This body of a robot arm's joint holds reducer, motor and electronics on one axis and carries the next link at its side; peak torque is 150 N m, and 300 are needed a year. Heights count along the axis from the driven link's face: a seal runs in a Ø112 mm bore at 4 mm, the reducer's Ø110 mm flange seats at 39 with twelve M4 on Ø102 (first at 60°) and a Ø80 pilot, a Ø80 stator lies from 53 to 75, a bearing flange with a Ø76 pilot seats at 82 with four M3 on Ø88 (at 45°), a Ø96 board lies at 107, and a Ø120 cap closes at 135 with four M2.5 on Ø110 (at 45°). The next link's face is 64 mm from the axis at height 74, with a Ø80 pilot, twelve M4 on Ø102 from 22.5° and a 4 mm dowel at 97.5°, counted from the downward direction. Wires pass to it, and a key from the cap side must reach the driven link's M4 screws on Ø102.

The shape is a hollow tee whose branch is wider inside than at its mouth, and 300 a year justify a pattern and cores. It is sand cast in A356, with 2 mm of stock on the machined faces, then milled from three sides: below, above and the branch. Two of the three zero marks, opposite the branch and on its flank, are drilled from further sides.

Barrel and branch are both Ø120 mm and meet in a blend. The barrel's wall is 4.5 mm round the electronics and 4 mm round the seal bore.

An 8 mm web across the barrel carries the reducer, spot-faced to 7 mm under the screw heads. At peak torque each screw takes 150 / (12 × 0.051) = 245 N. A sleeve rises from the web with 5 mm of wall round the stator and a shoulder above it. Stator, reducer and bearing flange thus share one machined axis.

The branch face is 10 mm thick, 2.5 diameters of M4 thread; the barrel's hollow cuts this to 8.4 mm at the lowest screw and 8.9 mm at the highest, still over 2 diameters. One Ø4.2 mm hole through the web lets the long key pass; the joint is turned to bring each screw under it. In the assembled elbow, which turns only 160° each way, this hole, at 165° from the branch, misses one of the twelve screws: that one needs 172.5°, where the wrist strikes the shoulder. So the upper arm is unscrewed from the branch face first, as it must be anyway to change the joint; the housing then turns right round, and the hole comes over all twelve.

The part in CadQuery (millimetres):

```python
"""Large housing."""

from math import cos, radians, sin
import cadquery as cq

SEAM = 0.5
EDGE = 0.4
CAP_SCREW = 2.5
ZERO_MARK = (1.5, 0.6)
ZERO_MARK_AT = 2
STOCK = 2  # on the machined faces of castings
BLEND_SPREAD = 0.4  # the blend between barrel and branch widens toward the flanks

# z runs from the driven face to the cap, x along the branch; _r is a radius and _z a height
r, mid_z, branch, top_z, blend, cap_screw_r = 60, 74, 64, 135, 3, 55
skirt_r, room_r, branch_wall, pilot_r, cap_boss_r = 56, 55.5, 10, 40, 4.5  # housing
bolt, bolts, bolt_r, dowel, key_angle = 4, 12, 51, 4, 165  # output flange
web_z, web = 39, 7  # reducer
stator_r, core_z, sleeve_r, shoulder_r, sleeve_z = 40, (53, 75), 45, 38, 82  # motor
post, post_r, post_boss_r = 3, 44, 4.5  # rear flange

PITCH = {2.5: 0.45, 3: 0.5, 4: 0.7}
CLEAR = {4: 4.5}
HEAD = {4: 7}

floor, inner_face = web_z + web + 1, branch - branch_wall
branch_face = cq.Plane(origin=(branch, 0, mid_z), xDir=(0, 0, -1), normal=(1, 0, 0))


def level(z):
    return cq.Plane(origin=(0, 0, z), xDir=(1, 0, 0), normal=(0, 0, 1))


def turned(profile):
    """A half section (r, z) revolved about z."""
    return cq.Workplane("XZ").polyline(profile).close().revolve(360, (0, 0, 0), (0, 1, 0))


def rods(d, length, plane, ring_r, start, count=4):
    """A ring of evenly spaced rods; a negative length runs into the plane."""
    return cq.Workplane(plane).polarArray(ring_r, start, 360, count).circle(d / 2).extrude(length)


def blind_tap(body, d, depth, plane, ring_r, start, count=4):
    body = body.cut(rods(d, -depth, plane, ring_r, start, count))
    return body.cut(rods(d - PITCH[d], -(depth + 2 * PITCH[d]), plane, ring_r, start, count))


def blend_section(angle, flank):
    """A quarter of an ellipse across the blend, closed through its centre."""
    a, b = 1 - cos(radians(angle)), 1 - sin(radians(angle))
    centre = cq.Vector(flank * a, 0, flank * b)
    along = cq.Vector(1 - BLEND_SPREAD * a, 0, 1 - BLEND_SPREAD * b)
    arc = cq.Edge.makeEllipse(
        r * along.Length, r, centre, along.cross(cq.Vector(0, 1, 0)), along, 0, 90
    )
    return cq.Wire.assembleEdges([
        cq.Edge.makeLine(centre, arc.startPoint()), arc, cq.Edge.makeLine(arc.endPoint(), centre)
    ])


def housing_skin():
    """Barrel and branch of one diameter, run long, and the blend between them."""
    far, flank, crotch = 3 * r, blend + BLEND_SPREAD * r, r + blend
    wide = 2 * crotch - flank
    barrel = cq.Workplane("XY").circle(r).extrude(far, both=True).cut(
        cq.Workplane("XZ")
        .polyline([(0, flank), (0, -flank), (2 * r, -wide), (2 * r, wide)]).close()
        .extrude(far, both=True)
    )
    arm = cq.Workplane("YZ").circle(r).extrude(far).cut(
        cq.Workplane("XZ")
        .polyline([(flank, 0), (wide, 2 * r), (-r, 2 * r), (-r, -2 * r), (wide, -2 * r)]).close()
        .extrude(far, both=True)
    )
    faces = [
        f for body in (barrel, arm) for f in body.faces().vals()
        if f.geomType() == "CYLINDER" or f.Center().Length > far - 1
    ]

    # one quarter of the blend, mirrored to the others
    quarter = cq.Solid.makeLoft([blend_section(angle, flank) for angle in range(0, 91, 5)])
    corner = cq.Workplane(obj=quarter).faces(">(1, 1, 1)").val()
    below = corner.mirror("XY")
    faces += [corner, below, corner.mirror("XZ"), below.mirror("XZ")]

    # the flats between the blends
    arc = cq.Workplane(obj=corner).edges(">Y").val()
    flat = cq.Face.makeFromWires(cq.Wire.assembleEdges([
        arc, arc.mirror("XY"), cq.Edge.makeLine(cq.Vector(0, r, -flank), cq.Vector(0, r, flank))
    ]))
    faces += [flat, flat.mirror("XZ")]

    skin = cq.Solid.makeSolid(cq.Shell.makeShell(faces))
    return cq.Workplane(obj=skin).translate((0, 0, mid_z))


def housing_room(reach=1):
    """The hollow of a housing: reducer well, stator seat, electronics bay and branch."""
    return (
        cq.Workplane("YZ", origin=(0, 0, mid_z)).circle(room_r - 1.5).extrude(inner_face)
        .cut(
            cq.Workplane(level(web_z - STOCK)).rect(4 * r, 4 * r).extrude(floor - web_z + STOCK)
        )
        .cut(cq.Workplane(level(floor)).circle(sleeve_r + 3).extrude(sleeve_z - floor))
        .union(turned([
            (0, -reach), (skirt_r, -reach), (skirt_r, web_z), (stator_r, web_z),
            (stator_r, core_z[1]), (shoulder_r, core_z[1]), (shoulder_r, sleeve_z),
            (sleeve_r, sleeve_z), (sleeve_r, floor + 1.5), (sleeve_r + 1.5, floor),
            (room_r - 1.5, floor), (room_r, floor + 1.5), (room_r, top_z + reach), (0, top_z + reach),
        ]))
        .union(
            cq.Workplane("YZ", origin=(inner_face, 0, mid_z)).circle(pilot_r).extrude(branch_wall + reach)
        )
        .cut(rods(2 * post_boss_r, sleeve_z - floor, level(floor), post_r + 0.6, 45))
        .cut(rods(2 * cap_boss_r, -(11 + reach), level(top_z + reach), cap_screw_r, 45))
    )


piece = (
    housing_skin()
    .intersect(
        cq.Workplane("XY").box(2 * r + branch, 4 * r, top_z - SEAM, centered=False)
        .translate((-2 * r, -2 * r, SEAM))
    )
    .cut(housing_room())
    # lead-in for the seam seal
    .cut(turned([(0, SEAM), (skirt_r + 0.8, SEAM), (skirt_r, SEAM + 0.8), (0, SEAM + 0.8)]))
    .cut(cq.Solid.makeCone(
        pilot_r, pilot_r + EDGE, EDGE, cq.Vector(branch - EDGE, 0, mid_z), cq.Vector(1, 0, 0)
    ))
)

# seats and web: the ring of screws that holds the reducer, between the board posts
web_start = 45 + 180 / bolts
piece = piece.cut(rods(HEAD[bolt] + 1, 3, level(web_z + web), bolt_r, web_start, bolts))
piece = piece.cut(rods(CLEAR[bolt], web + 1, level(web_z), bolt_r, web_start, bolts))

# To change a joint as a whole, a long key reaches the link screws through it from under the cap,
# as the joint is turned with its brake released
piece = piece.cut(rods(bolt + 0.2, web + 1, level(web_z), bolt_r, key_angle, 1))

# cap and posts
piece = blind_tap(piece, CAP_SCREW, 6, level(top_z), cap_screw_r, 45)
piece = blind_tap(piece, post, 7, level(sleeve_z), post_r, 45)

# branch: screw ring and dowel of the face that an output flange or a tube flange sits on
piece = blind_tap(
    piece, bolt, branch_wall + 2 * PITCH[bolt], branch_face, bolt_r, 0.75 * 360 / bolts, bolts
)
dowel_angle, dowel_depth = 90 + 90 / bolts, dowel + 1
dowel_end = branch_face.toWorldCoords((
    bolt_r * cos(radians(dowel_angle)), bolt_r * sin(radians(dowel_angle)), -(dowel_depth + 0.5)
))
piece = (
    piece.cut(rods(dowel, -dowel_depth, branch_face, bolt_r, dowel_angle, 1))
    .cut(rods(dowel - 0.2, -(dowel_depth + 0.5), branch_face, bolt_r, dowel_angle, 1))
    .cut(cq.Solid.makeCone(
        dowel / 2 - 0.1, 0, 0.3 * (dowel - 0.2), dowel_end, cq.Vector(-1, 0, 0)
    ))
)

# A dot beside a joint's seam; the one on the other link is brought in line with it to set the encoder.
for at, inward in (
    ((r, 0, SEAM + ZERO_MARK_AT), (-1, 0, 0)),
    ((-r, 0, SEAM + ZERO_MARK_AT), (1, 0, 0)),
    ((branch - ZERO_MARK_AT, r, mid_z), (0, -1, 0)),
):
    piece = piece.cut(
        cq.Solid.makeCylinder(ZERO_MARK[0] / 2, ZERO_MARK[1], cq.Vector(*at), cq.Vector(*inward))
    )

result = piece
```
